We have a Ø8 stainless rod lying along the bottom edge of a plastic side plate, and it needs small holders. The rod touches the edge from below, and its side is level with the plate's outer face. Each holder gets one M6 button screw into the plate, 16 mm above the edge. The holder is welded to the rod before the rod goes on the machine. It must not reach below the rod, where the net runs, and should leave little for twine to hook on. Loads are knocks and rubbing. It works in sea water. Eight to a machine makes 160 a year.

Rod and plate face are level, so a flat tab can lie on both without a fold. It is laser cut from 3 mm 316, the same metal as the rod, so they weld and pickle together.

From the screw it reaches 24 mm down: 16 to the plate's edge and 8 across the rod. It ends exactly at the rod's lower side and adds nothing toward the net. The tab touches the rod along its crown, 20 mm from the screw, with the weld beside that line.

Above the screw 14 mm is left. The width of 26 leaves nearly 10 mm on each side of the 6.6 mm hole. The upper corners are rounded to 5 and the lower to 3, so twine slides off.

The part in CadQuery (millimetres):

```python
"""Rod clip. Its screw is at the origin, +y points down to the rod, and z = 0 lies on the side plate."""

import cadquery as cq

ROD_D = 8
TAB_T = 3
CLIP_IN = 16

width = 26
inward = CLIP_IN

top = inward + ROD_D

result = (
    cq.Workplane("XY")
    .center(0, (top - 14) / 2)
    .rect(width, top + 14)
    .extrude(TAB_T)
    .edges("|Z and <Y")
    .fillet(5)
    .edges("|Z and >Y")
    .fillet(3)
    .faces(">Z")
    .workplane(origin=(0, 0, TAB_T))
    .hole(6.6)
)
```
